- Drives one wire roller of a slurry saw at 1320 rpm, both ways. Three a saw, 90 a year.
- Datum: the roller's rear face; plus points to the drive.
- Roller: 300 mm long, 28 kg, bore 55 mm, opening at the rear to 70 mm over 37.5 mm. An M16 bolt from the front draws it on, and ends at -167. The roller must stay carried while the bolt is out.
- Fixed seal cap, bore 71 mm, from +24 to +38. Abrasive slurry in front of it, oil mist behind.
- Bearing pair 60 x 95 x 36 from +44, then a nut M60 x 2, 16 mm wide.
- Bearing 50 x 90 x 20 from +336, then a gear 40 mm long with a 45 mm bore and a key 14 x 9 x 32, and a nut M40 x 1.5, 14 mm wide.
- The wires pull 12.7 kN on the roller; 6 kN of it reaches the bearing pair.

Roller changes wear the taper, and grit may get in, so the spindle is 42CrMo4, hardened there. It is turned, then ground on taper and seats so that they run true to each other.

The taper has the roller's half angle of 11.3°, too steep to stick. In front of it a pilot of 54.6 mm reaches to -200, which is 50 mm past the roller's middle. The roller therefore rests on it without tipping when the bolt is out. The pilot's end is tapped M16.

The taper runs straight from 54.6 mm at -38.5 to 70 mm at the datum, where the undercut follows at once. The shoulders' 1 mm chamfer is kept off this end. It would cut it back to 68 mm and the half angle to 9.9°, and the roller would bear on a mere edge at the small end, with 1 mm of air all round at the large one.

Behind the taper a collar of 98 mm throws slurry off, 0.5 mm in front of the cap. The 70 mm shaft leaves another 0.5 mm all round in the cap's bore. At the taper's large end the load bends the shaft with 6 kN x 62 mm = 370 N m, only 11 MPa in the 69.4 mm undercut.

The diameters then fall step by step to the rear, so bearings, gear and nuts all go on from that end.

The shoulder at +336 carries the bearing that the gear is clamped against. It is 57 mm, with a chamfer of only 0.3 mm, which leaves a face of 56.4 mm. At 56 mm, with the 1 mm chamfer of the other shoulders, the face would end at 54 mm, and the bearing's own rounded corner may reach as far. The M60 x 2 nut, 57.8 mm inside its thread, still passes over the 57 mm.

The model, in build123d:

```python
"""Spindle, along z. The brief's datum, the roller's rear face, lies at z = -200; +z points to the drive."""

from build123d import *

X = Vector(1, 0, 0)
Y = Vector(0, 1, 0)
Z = Vector(0, 0, 1)
K5 = 0.01
SNUG = 0.02
DRILL_POINT = 0.3  # of the diameter, at 118 degrees
ROLLER_X = (-500, -200)
TAPER_BIG, TAPER_SMALL, TAPER_L, SLINGER_D, CORE_BORE, DRAW_THREAD = 70, 56, 35, 98, 55, 16
SLEEVE_FACE = -160
SPINDLE_BEARING_X = (-156, -120)
TAIL_BEARING_X = (136, 156)
SPINDLE_TIP, SPINDLE_PILOT = -400, CORE_BORE - 0.4
SPINDLE_BEARING_D, TAIL_BEARING_D = 60, 50  # bores of the bearings
GEAR_X = (166, 196)
GEAR_BORE = 45
GEAR_KEY = 14
SPINDLE_KEY, KEY_L, KEY_SEAT = 176, 32, GEAR_BORE / 2 - 5.5  # a key's middle and length, and the floor of its slot
PITCHES = {3: 0.5, 4: 0.7, 5: 0.8, 6: 1, 8: 1.25, 10: 1.5, 12: 1.75, 16: 2, 20: 2.5, 24: 3}  # of metric threads
HERE, ADD, CUT = Location(), Mode.ADD, Mode.SUBTRACT


def at(point, way=Z, across=None):
    """The place at a point whose z runs along way and whose x runs along across."""
    way = Vector(way).normalized()
    across = (Y if abs(way.X) > 0.9 else X) if across is None else across
    return Location(Plane(Vector(point), x_dir=across - way * across.dot(way), z_dir=way))


def corners(us, vs):
    return [(us[0], vs[0]), (us[1], vs[0]), (us[1], vs[1]), (us[0], vs[1])]


def revolved(profile):
    """Revolves corners given as (diameter, z) about the z axis."""
    profile = [p for p, before in zip(profile, [None, *profile]) if p != before]
    return Solid.revolve(Face(Wire.make_polygon([(d / 2, 0, z) for d, z in profile])), 360, Axis.Z)


def turned(profile, place=HERE, mode=ADD):
    add(place * revolved(profile), mode=mode)


def stepped(start, steps):
    """Corners of steps (diameter, up to z) and tapers (diameter, diameter, up to z)."""
    profile = []
    for *ds, end in steps:
        profile += [(ds[0], start), (ds[-1], end)]
        start = end
    return profile


def broken(profile, by):
    """Chamfers the edge of each shoulder of a shaft, or, with a negative size, of a bore."""
    found = profile[:1]
    for (before, _), (d, z), (after, _) in zip(profile, profile[1:], profile[2:]):
        if after == d and (d - 2 * by - before) * by > 0:
            found += [(d - 2 * by, z), (d, z + abs(by))]
        elif before == d and (d - 2 * by - after) * by > 0:
            found += [(d, z - abs(by)), (d - 2 * by, z)]
        else:
            found.append((d, z))
    return found + profile[-1:]


def shaft(start, *steps, place=HERE, lead=0.5, edge=0):
    """A stepped round along z with a lead-in chamfer at both ends; edge chamfers the shoulders."""
    (d0, z0), *between, (d1, z1) = broken(stepped(start, steps), edge)
    first = [(d0 - 2 * lead, z0), (d0, z0 + lead)] if len(steps[0]) == 2 else [(d0, z0)]
    last = [(d1, z1 - lead), (d1 - 2 * lead, z1)] if len(steps[-1]) == 2 else [(d1, z1)]
    turned([(0, z0), *first, *between, *last, (0, z1)], place)


def groove(ds, zs, place=HERE):
    """A recess between two diameters: for a seal, or for a threading tool or grinding wheel to run out in."""
    turned(corners(ds, zs), place, CUT)


def blind_thread(d, depth, pitch=None):
    """A tapped hole along z; the core hole goes three pitches deeper and ends in the drill's point."""
    pitch = pitch or PITCHES[d]
    core, floor = round(d - pitch, 1) if d <= 13 else round(4 * (d - pitch)) / 4, depth + 3 * pitch
    return revolved([(0, 0), *stepped(0, [(d, depth), (core, floor)]), (0, floor + DRILL_POINT * core)])


def tapped(points, way, d, depth, pitch=None):
    add([at(p, way) * blind_thread(d, depth, pitch) for p in points], mode=CUT)


def make_key(middle=0):
    with BuildPart() as key:
        with BuildSketch(Plane((KEY_SEAT, 0, middle), x_dir=Z, z_dir=X)):
            SlotOverall(KEY_L, GEAR_KEY)
        extrude(amount=9)
    return key.part


def taper_reach(d):
    """How far from its large end a roller's taper has that diameter."""
    return TAPER_L * (TAPER_BIG - d) / (TAPER_BIG - TAPER_SMALL)


nose, (front, back), gear = ROLLER_X[1], SPINDLE_BEARING_X, GEAR_X[1] - 0.5
pilot = nose - taper_reach(SPINDLE_PILOT)
with BuildPart() as spindle:
    shaft(SPINDLE_TIP, (SPINDLE_PILOT, pilot), (SPINDLE_PILOT, TAPER_BIG, nose), (TAPER_BIG - 0.6, nose + 3),  # the undercut follows at once, so that no chamfer shortens the taper
          (SLINGER_D, SLEEVE_FACE - 16.5), (70, front), (SPINDLE_BEARING_D + K5, back),
          (SPINDLE_BEARING_D, back + 18),
          (57, TAIL_BEARING_X[0] - 0.3), (57, 56.4, TAIL_BEARING_X[0]),  # a smaller chamfer leaves the tail bearing its shoulder
          (TAIL_BEARING_D + K5, TAIL_BEARING_X[1] - 0.5), (GEAR_BORE - SNUG, gear), (40, GEAR_X[1] + 16), lead=1, edge=1)
    for d, zs in ((SPINDLE_PILOT, (pilot - 3, pilot)), (SPINDLE_BEARING_D, (front, front + 3)), (TAIL_BEARING_D, (TAIL_BEARING_X[0], TAIL_BEARING_X[0] + 3))):
        groove((d - 0.6, d + 0.4), zs)
    groove((57, 61), (back - 3, back + 1))
    groove((37.7, 40.4), (gear, gear + 3))
    tapped([Z * SPINDLE_TIP], Z, DRAW_THREAD, 36)
    add(make_key(SPINDLE_KEY), mode=CUT)

result = spindle.part
```
